This half of a nail nipper passes through its partner and turns in it. From the pivot, x runs back to the hand and z = 0 is the middle plane; jaw on −y, handle on +y.

The partner's slot is 3.04 mm wide, between lines at +60° to x, 11.3 mm ahead and 10.1 behind, with a square end at x = 9.4 that must stop opening at 12°. Its cheeks, 8 mm over all, end on lines at −60°, 11.3 ahead and 10.4 behind. The pivot pin is 3 mm. Edges meet on y = 0 through (x, z) = (−34, 3.7), (−25, 0.9), (−17.5, −4).

On the handle: a leaf tail of radius 58 about (76, −36.8), held by an M2 × 3 screw at (65.2, 20.2); a 1.5 mm catch pin, ends 2 mm × 60°, at (100.5, 13), and a 1.5 mm thick hook over it, reaching y = 18.2 and freed when the handle springs in 1.1 mm.

Expect 300 N at x = 75, wet gloves and 134 °C steam. We need 20,000 a year.

Everything the hand puts in crosses the part that fits the slot, so that sets the material. A 3 mm tongue leaves 0.04 mm of play. Its root is 6.8 mm deep, and 300 N gives 300 × 65 / (3 × 6.8² / 6) = 840 MPa. 420 stainless at 50 HRC yields at about 1,350 MPa.

The half is forged, milled and joined soft, then hardened with its partner. The shoulders stand 0.3 mm off the cheeks, and their R0.2 corners fit inside that gap. The tongue's heel is cut 12° off square, so it lands flat on the slot's end at full opening. The pivot hole is 3.04 mm, to turn on the pin.

The jaw is hollowed behind a concave bevel and honed to 42°. The handle's inner face follows the leaf's 58 mm radius; its rounded back is knurled. The end is slit 1.7 mm wide, up to y = 19.5, which leaves 1.3 mm above the hook for the handles to spring in.

CAD program (CadQuery, mm):

```python
"""Inner half."""

import cadquery as cq
from math import cos, dist, radians, sin, tan

POINT_X, CORNER_X = -34, -25.2
HEAD_W, HEAD_T = 13.2, 8
STEP, STEP_DRAFT = [(14.6, HEAD_W / 2), (17.4, 2)], 15  # where the head steps down to the handle
STEP_R, NECK_X, NECK_R = 2, 20.5, 5  # the step blends into the handle, and the head's side runs out into its back
EDGE = [(POINT_X, 3.7), (-25, 0.9), (-17.5, -HEAD_T / 2)]  # x, z of the cutting edge, from point to heel
HOLLOW_LAND = 0.15  # least width that the hollow leaves for hardening
LAND, HONE_ANGLE, HONE_W = 0.02, 42, 1.2  # width on which the edges meet, and the wedge that is honed behind it
HOLLOW = [(0, 6.2, 36), (0.5, 4.2, 42), (1.02, 1.6, 62)]  # levels: share of the edge, radius at the rear, angle at the edge
HOLLOW_END = -13.7
INSIDE_R = 2.5  # inside corners of the outline
SEAM_ANGLE, SEAM_GAP = 60, 0.3
FRONT_SEAM, REAR_SEAM = 11.3, 10.4  # from the pivot
TONGUE_T = 3
SHOULDER_R = 0.2  # where the tongue meets its shoulders, inside the gap of the seam
TONGUE_FRONT = 10.8
TONGUE_REAR = 9.6
THROAT_GAP = 0.7
STOP_X, OPENING = 9.4, 12  # the tongue's heel meets the end of the slot at this opening
PIVOT_HOLE = 3.04
BACK = [(12, 6.4, 2.6, 3.6), (17, 6.9, 2.8, 3.7), (22, 8.5, 3.6, 3.8), (30, 12, 4.8, 4.2), (40, 16.4, 4.8, 4.6), (50, 20.6, 4.6, 5), (62, 24.4, 4.3, 5.4),
        (75, 25.7, 4, 5.5), (85, 24.7, 3.6, 5.1), (93, 22.1, 3.2, 4.6), (101, 17.7, 2.8, 4.5), (107, 13, 2.6, 4.5)]
HANDLE_W, KNOB_T = 2 * max(row[3] for row in BACK), 2 * BACK[-1][3]
ROOT, KNEE_X, KNEE_R, FLARE = cq.Vector(12, 0.8), 22.5, 40, 24.5  # inner face, up to the bow
BOW_X, BOW_Y, BOW_R = 76, 21.2, 58  # crown and radius of the inner face
BOW = cq.Vector(BOW_X, BOW_Y - BOW_R)
PIN_X, PIN_Y, PIN_HEAD = 100.5, 13, 2
KNOB_R, KNOB_ROUND = 3.7, 1.5
ROUND_Z, ROUND_GAP = KNOB_T / 2 + 0.1 - KNOB_ROUND, 0.02  # the rounding of the knob's edges runs out just off its faces
PIN_D, PIN_SINK = 1.5, 60  # each pin is upset tight in its knob; angle of the countersinks
SLIT_T, SLIT_Y = 1.7, 19.5
KNURL_START, KNURL_COUNT, KNURL_PITCH = 30, 39, 1.4  # along the back
KNURL_DEPTHS, KNURL_HALF, KNURL_ANGLE = (0.22, 0.26), 2.6, 90  # of each hand; to each side of the crown; of the V
BORDER_DEPTH, BORDER_HALF, BORDER_ANGLE = 0.15, 3, 60  # a fine groove along each side of the knurl
SCREW_ANGLE = 10.7
SCREW_D = 2
TAP_DEPTH = 3.5


def polar(length, angle):
    return cq.Vector(length * cos(radians(angle)), length * sin(radians(angle)))


def seam(distance, y):
    """The point at y on a slanted line of the joint, which passes that far behind the pivot."""
    return cq.Vector((distance + y * cos(radians(SEAM_ANGLE))) / sin(radians(SEAM_ANGLE)), y)


def on_bow(x, inside=0):
    return cq.Vector(x, BOW.y + ((BOW_R - inside) ** 2 - (x - BOW_X) ** 2) ** 0.5)


def meet(p, way, q, other):
    """Where two lines cross, each given by a point and a direction."""
    return p + way * ((q - p).cross(other).z / way.cross(other).z)


def plan():
    """Outline of the half, jaw at -y and handle at +y, with the edges of the tongue. The rounded back lies inside it."""
    side, bow, neck = HEAD_W / 2, BOW + polar(BOW_R, 90 + FLARE), on_bow(PIN_X - KNOB_R)
    knee = cq.Vector(KNEE_X, bow.y - (bow.x - KNEE_X) * tan(radians(FLARE)))
    throat = seam(-TONGUE_FRONT, -THROAT_GAP)
    rear_edge = seam(TONGUE_REAR, 0), polar(1, SEAM_ANGLE)
    heel = polar(STOP_X, -OPENING), polar(1, 90 - OPENING)
    root = meet(*rear_edge, ROOT, knee - ROOT)
    corner = [meet(*heel, cq.Vector(0, -side), cq.Vector(1, 0)), meet(*heel, *rear_edge)]
    outline = (
        cq.Workplane("XY", origin=(0, 0, -HANDLE_W))
        .polyline([(PIN_X + KNOB_R, PIN_Y), (PIN_X + KNOB_R, 2 * BOW_Y), (NECK_X, 2 * BOW_Y), (NECK_X, side), seam(-TONGUE_FRONT, side), throat,
                   (EDGE[2][0] + 2, throat.y), (EDGE[2][0] + 0.5, 0), (POINT_X, 0), (CORNER_X, -side), *corner, root, knee, bow])
        .threePointArc((BOW_X, BOW_Y), neck)
        .lineTo(neck.x, PIN_Y)
        .threePointArc((PIN_X, PIN_Y - KNOB_R), (PIN_X + KNOB_R, PIN_Y))
        .close()
        .extrude(2 * HANDLE_W)
    )
    rounds = [(at, INSIDE_R) for at in (throat, corner[1], root, neck)] + [(knee, KNEE_R), (cq.Vector(NECK_X, side), NECK_R)]
    for at, radius in rounds:
        outline = outline.edges("|Z").edges(cq.selectors.NearestToPointSelector(at.toTuple())).fillet(radius)
    return outline


def rounded_bar():
    """The rounded back of a handle, running inward as a flat bar."""
    sections = [
        cq.Workplane("YZ", origin=(x, 0, 0))
        .moveTo(y - depth, -half)
        .bezier([(y + depth / 3, -half), (y + depth / 3, half), (y - depth, half)], includeCurrent=True)
        .lineTo(y - 18, half)
        .lineTo(y - 18, -half)
        .close()
        .val()
        for x, y, depth, half in BACK
    ]
    return cq.Workplane(obj=cq.Solid.makeLoft(sections))


def head_and_handle(handle):
    """The slab of the head, wider than its outline, with the blended step down to the handle."""
    a, b = (cq.Vector(*p) for p in STEP)
    step = b - a
    shift = cq.Vector(-step.y, step.x).normalized() * (HEAD_T / 2 * tan(radians(STEP_DRAFT)))
    a, b = a - step * 2 + shift, a + step * 4 + shift
    head = (
        cq.Workplane("XY")
        .polyline([(POINT_X - 6, a.y), (POINT_X - 6, b.y), b, a])
        .close()
        .extrude(HEAD_T - 1, both=True, taper=STEP_DRAFT)
    )
    # the step meets the back and both sides of the bar
    piece = handle.union(head).edges(cq.selectors.BoxSelector((14, -5, -5), (24, 8, 5))).fillet(STEP_R)
    for way in (1, -1):
        waste = cq.Workplane("XY").box(BOW_X, BOW_X, HEAD_T, centered=(False, True, True))
        piece = piece.cut(waste.translate((KNEE_X - BOW_X, 0, way * HEAD_T)))
    return piece


def hollow(edge):
    """The hollow of the jaw at -y: half teardrops, each starting just behind the cutting edge, the lowest being the relief opening."""
    levels = []
    for share, radius, angle in HOLLOW:
        if share:
            along = edge.tangentAt(share)
            start = edge.positionAt(share) + cq.Vector(-along.z, 0, along.x) * HOLLOW_LAND
        else:
            start = cq.Vector(POINT_X + 0.2, 0, HEAD_T / 2 + 0.1)
        way, widest = polar(1, -angle), cq.Vector(HOLLOW_END - radius, -radius)
        lead = cq.Vector(start.x, 0) - way
        flank_end = cq.Vector(start.x + radius / tan(radians(angle)), -radius)
        flank_end = flank_end - way * (widest - flank_end).Length
        levels.append(
            cq.Workplane("XY", origin=(0, 0, start.z))
            .polyline([(HOLLOW_END, 0), (HOLLOW_END, lead.y), lead, flank_end])
            .tangentArcPoint(widest, relative=False)
            .tangentArcPoint((HOLLOW_END, 0), relative=False)
            .close()
            .val()
        )
    return cq.Workplane(obj=cq.Solid.makeLoft(levels))


def honed(edge):
    """What the hone takes from the hollow's side of the edge: a cone about the axis of the outer bevel."""
    slope = tan(radians(HONE_ANGLE))
    near, far = edge.radius() + LAND - 0.2 * slope, edge.radius() + LAND + HONE_W * slope
    return (
        cq.Workplane("XY", origin=edge.arcCenter().toTuple())
        .polyline([(near, 0.2), (far, -HONE_W), (far, 0.2)])
        .close()
        .revolve(360, (0, 0, 0), (0, 1, 0))
    )


def knob_rim():
    """From the neck round the knob to the handle's end."""
    neck = on_bow(PIN_X - KNOB_R - INSIDE_R, INSIDE_R)
    start = neck + polar(INSIDE_R, 135)
    return (
        cq.Workplane("XY")
        .moveTo(start.x, start.y)
        .threePointArc(neck + polar(INSIDE_R, 67.5), neck + polar(INSIDE_R, 0))
        .lineTo(PIN_X - KNOB_R, PIN_Y)
        .threePointArc((PIN_X, PIN_Y - KNOB_R), (PIN_X + KNOB_R, PIN_Y))
        .lineTo(PIN_X + KNOB_R, SLIT_Y)
        .wire()
        .val()
    )


def knob_rounding(way):
    """What the rounding takes from the knob's edge on one face."""
    corner = cq.Plane((PIN_X + KNOB_R + ROUND_GAP - KNOB_ROUND, SLIT_Y, way * ROUND_Z), (1, 0, 0), (0, -way, 0))
    middle = polar(KNOB_ROUND, 45)
    return (
        cq.Workplane(corner)
        .moveTo(KNOB_ROUND, 0)
        .lineTo(1.5 * KNOB_ROUND, 0)
        .lineTo(1.5 * KNOB_ROUND, 1.5 * KNOB_ROUND)
        .lineTo(0, 1.5 * KNOB_ROUND)
        .lineTo(0, KNOB_ROUND)
        .threePointArc(middle, (KNOB_ROUND, 0))
        .close()
        .sweep(knob_rim(), transition="transformed")
    )


def pin_hole():
    """The hole of the pin, countersunk from both faces of the knob."""
    hole, head, face = PIN_D / 2, PIN_HEAD / 2, KNOB_T / 2
    neck = face - (head - hole) / tan(radians(PIN_SINK / 2))
    return (
        cq.Workplane("XZ", origin=(PIN_X, PIN_Y, 0))
        .polyline([(0, -KNOB_T), (head, -KNOB_T), (head, -face), (hole, -neck), (hole, neck), (head, face), (head, KNOB_T), (0, KNOB_T)])
        .close()
        .revolve(360, (0, 0, 0), (0, 1, 0))
    )


def screw_hole():
    """The hole of a spring screw, square to the inner face of the handle."""
    seat = cq.Plane(BOW + polar(BOW_R, 90 + SCREW_ANGLE), (0, 0, 1), polar(1, SCREW_ANGLE - 90))
    return cq.Workplane(seat).cylinder(2 * TAP_DEPTH, SCREW_D / 2)


def cheek_room():
    """The room of the cheeks, on each face of the tongue."""
    along = polar(1, -SEAM_ANGLE)
    middle, height = (REAR_SEAM - FRONT_SEAM) / 2, (TONGUE_T + HEAD_T) / 2
    return (
        cq.Workplane(cq.Plane((0, 0, 0), polar(1, 90 - SEAM_ANGLE), along))
        .pushPoints([(middle, -height), (middle, height)])
        .box(FRONT_SEAM + REAR_SEAM + 2 * SEAM_GAP, HEAD_T, 4 * HEAD_W)
        .edges(cq.selectors.ParallelDirSelector(along))
        .fillet(SHOULDER_R)
    )


handle = rounded_bar()
edge = cq.Edge.makeThreePointArc(*[cq.Vector(x, 0, z) for x, z in EDGE])

# a hollow jaw with its bevel and honed edge, the head, and the handle with its screw hole and slit knob
piece = (
    head_and_handle(handle)
    .intersect(plan())
    .cut(cq.Workplane("XZ", origin=edge.arcCenter().toTuple()).cylinder(2 * HEAD_W, edge.radius()))
    .cut(hollow(edge))
    .cut(honed(edge))
    .cut(knob_rounding(1))
    .cut(knob_rounding(-1))
    .cut(cq.Workplane("XY").box(PIN_X - BOW_X, SLIT_Y, SLIT_T).translate((PIN_X, SLIT_Y / 2, 0)))
    .cut(pin_hole())
    .cut(screw_hole())
    .cut(cheek_room())
    .cut(cq.Workplane("XY").cylinder(HEAD_T, PIVOT_HOLE / 2))
)

GIRTH, BACK_L = 1.2 * HANDLE_W, sum(dist(a[:2], b[:2]) for a, b in zip(BACK, BACK[1:]))
KNURL_L = KNURL_COUNT * KNURL_PITCH

back = handle.faces(">Y").val()
U0, U1, V0, V1 = back._uvBounds()


def on_back(along, around, sunk=0):
    """The point that far along the back and round from its crown; sunk toward the other handle."""
    u, v = 0.5 - around / GIRTH, along / BACK_L
    _, at = back.normalAt(U0 + u * (U1 - U0), V0 + v * (V1 - V0))
    return cq.Vector(at.x, at.y - sunk, at.z)


def knurl_lines(hand):
    """The floor of each groove of one hand of the diamond knurl: it wraps slantwise round the back and runs out at the field's edge."""
    depth = KNURL_DEPTHS[hand < 0]
    for middle in (k * KNURL_PITCH for k in range(-1, KNURL_COUNT + 2)):
        low, high = max(-KNURL_HALF, -middle), min(KNURL_HALF, KNURL_L - middle)
        spots = [(low, -0.05), (low + 0.4, depth), ((low + high) / 2, depth), (high - 0.4, depth), (high, -0.05)]
        yield [on_back(KNURL_START + middle + run, hand * run, sunk) for run, sunk in spots]


def border_lines():
    spots = [(-0.4, -0.05), *[(KNURL_L * k / 16, BORDER_DEPTH) for k in range(17)], (KNURL_L + 0.4, -0.05)]
    return [[on_back(KNURL_START + run, way * BORDER_HALF, sunk) for run, sunk in spots] for way in (1, -1)]


def vee_track(line, angle):
    up = cq.Vector(0, 0.8)
    across = (line[-2] - line[1]).cross(up).normalized() * (0.84 * tan(radians(angle / 2)))
    vees = [(p, p + up + across, p + up - across) for p in line]
    flanks = [(a[i], a[i - 1], b[i - 1], b[i]) for a, b in zip(vees, vees[1:]) for i in range(3)]
    faces = [cq.Face.makeFromWires(cq.Wire.makePolygon(f, close=True)) for f in (vees[0], *flanks, vees[-1])]
    return cq.Solid.makeSolid(cq.Shell.makeShell(faces)).fix()


def knurled(part):
    """The part less the tracks of the V cutters: the borders, and one hand after the other."""
    for lines, angle in ((border_lines(), BORDER_ANGLE), (knurl_lines(1), KNURL_ANGLE), (knurl_lines(-1), KNURL_ANGLE)):
        part = part.cut(*[vee_track(line, angle) for line in lines]).clean()
    return part


result = cq.Workplane(obj=knurled(piece.val()))
```
